- Design the left arm of a small toy T-rex: short, bent at the elbow, with two fingers. A child turns it by hand, and it should stay where it is put.
- Datum: the shoulder axis where it crosses the toy's centre plane. The axis runs straight out to the left.
- The body has a round hole of 3.2 mm on this axis. Its outer face is 13.2 mm from the datum.
- From inside, a recess of 4.3 mm diameter ends 10 mm from the datum and is open toward the centre plane for assembly.
- The arm swings through about 220 degrees, and meets the thigh at both ends. Keep it within 26 mm of the centre plane.
- Load: a pull of 70 N outward along the axis.
- Indoor use by children of five and up; 300,000 a year.

Thin fingers on a toy that gets dropped should bend, so the arm is injection-moulded in TPU of 95 Shore A. The same softness makes the friction joint: a peg of 3.35 mm is squeezed into the 3.2 mm hole and holds the arm at any angle.

Friction alone won't resist 70 N. The peg has a 1.2 mm pilot, 5.5 mm deep from its end, for a 1.7 x 5 mm screw with a 4 mm washer head, driven from inside. With 4 mm of full thread the pull shears the TPU at 70 / (π x 1.7 x 4) = 3.3 MPa. The peg ends 0.1 mm beyond the recess's floor, so the head tightens on the peg and not on the body, and the arm still turns.

The limb is up to 4.5 mm thick. It leaves the shoulder outward, turns down and then forward, and flattens into a hand with two round-ended fingers side by side.

The part in build123d (millimetres):

```python
"""Left arm. The brief's datum lies at x = -11.8, y = 0, z = 35.1; the left is -y, forward is -x and up is +z."""

import math
from functools import cache
from build123d import *

ARM = [  # x, z, out from the centre plane, radius, half the spread of the two fingers
    (-11.8, 35.1, 13.3, 1.85, 0), (-11.8, 34.8, 14.5, 1.9, 0), (-11.8, 34, 15.3, 2, 0), (-11.9, 32.7, 15.7, 2.15, 0),
    (-13, 30.8, 15.7, 2.25, 0), (-15.3, 29.3, 15.5, 2.15, 0), (-18.2, 28.6, 15.6, 2, 0.1),
    (-21, 28.2, 15.9, 1.9, 0.6), (-22.9, 27.1, 16.1, 2, 1.2), (-23.8, 25.4, 16.1, 2, 1.5), (-24, 24.3, 16.1, 1.7, 1.4),
]
DRAFT = 0.7
PLAY = 0.1  # between mouldings that nest
PILOT_D = 1.35
LEAD_IN = 0.4  # chamfer on pegs, and at the mouths of holes and pockets
SHOULDER_OUT = 13.2
ARM_PEG_D, ARM_SEAT_OUT, ARM_SCREW = 3.2, 10, (5, 4)  # a screw from inside holds each arm: its length and its flange
FINGER_R = 1.15
FINGER_L = 2.8
tan = lambda degrees: math.tan(math.radians(degrees))
on = lambda plane, x, y, z: plane.from_local_coords((x, y, z))


def post(start, end, d, draft=DRAFT):
    """A round post or hole, d across at its start, that widens toward its end."""
    start, axis = Vector(start), Vector(end) - Vector(start)
    plane = Plane(start, z_dir=axis)
    return Solid.make_cone(d / 2, d / 2 + axis.length * tan(draft), axis.length, plane) if draft else Solid.make_cylinder(d / 2, axis.length, plane)


def peg(tip, root, d, draft=DRAFT):
    """A post with a lead-in at its tip."""
    return post(tip, root, d, draft) & post(tip, root, d - 2 * LEAD_IN * tan(30), 30)


def spine(rows, steps):
    """Rows at even steps, on smooth curves through the given ones."""
    curves = [Edge.make_spline([(k, row[i]) for k, row in enumerate(rows)], parameters=list(range(len(rows)))) for i in range(len(rows[0]))]
    return [tuple(curve.geom_adaptor().Value(k * (len(rows) - 1) / steps).Y() for curve in curves) for k in range(steps + 1)]


def arm_section(plane, r, spread):
    """A round that parts into two fingers."""
    turns = [2 * math.pi * k / 32 for k in range(32)]
    reach = [spread * (math.hypot(math.cos(t), 0.1) - 0.05) + math.sqrt(r**2 - (spread * math.sin(t)) ** 2) for t in turns]
    return Wire([Edge.make_spline([on(plane, k * math.cos(t), k * math.sin(t), 0) for t, k in zip(turns, reach)], periodic=True, parameters=list(range(33)))])


def arm_pilot(side=-1):
    """The hole for the arm's screw."""
    (x, z), start = ARM[0][:2], ARM_SEAT_OUT - PLAY
    return post((x, side * (start + ARM_SCREW[0] + 0.5), z), (x, side * (start - 1), z), PILOT_D - 0.15, 0)


@cache
def make_left_arm():
    x, z = ARM[0][:2]
    rows = spine(ARM, 40)
    centres = [Vector(row[0], -row[2], row[1]) for row in rows]
    planes = [Plane(centres[0], x_dir=(0, 0, -1), z_dir=(0, -1, 0))]
    for before, centre, after in zip(centres, centres[1:], [*centres[2:], centres[-1]]):
        head = (after - before).normalized()
        outside = Vector(1, 0, 0) if centre.Z > ARM[2][1] else Vector(-head.Z, 0, head.X)  # the outer side of the elbow
        planes.append(Plane(centre, x_dir=outside.cross(head), z_dir=head))
    hand, (_, _, _, knuckle, spread) = planes[-1], ARM[-1]
    with BuildPart() as arm:
        sections = [arm_section(plane, *row[3:]) for plane, row in zip(planes, rows)]
        add(Solid.make_loft([*sections, arm_section(hand.offset(0.25), knuckle - 0.2, spread - 0.1)]))
        for side in (1, -1):
            with BuildSketch(Plane(on(hand, side * spread, 0, 0), x_dir=hand.x_dir, z_dir=-hand.y_dir)):
                Ellipse(FINGER_R, FINGER_L)
                Rectangle(FINGER_R, FINGER_L, align=Align.MIN, mode=Mode.INTERSECT)
            revolve(axis=Axis(on(hand, side * spread, 0, 0), hand.z_dir))
        add(peg((x, PLAY - ARM_SEAT_OUT, z), (x, -SHOULDER_OUT - 0.2, z), ARM_PEG_D + 0.15, 0))  # tight, so that the arm stays as it is set
        add(arm_pilot(), mode=Mode.SUBTRACT)
    return arm.part


result = make_left_arm()
```
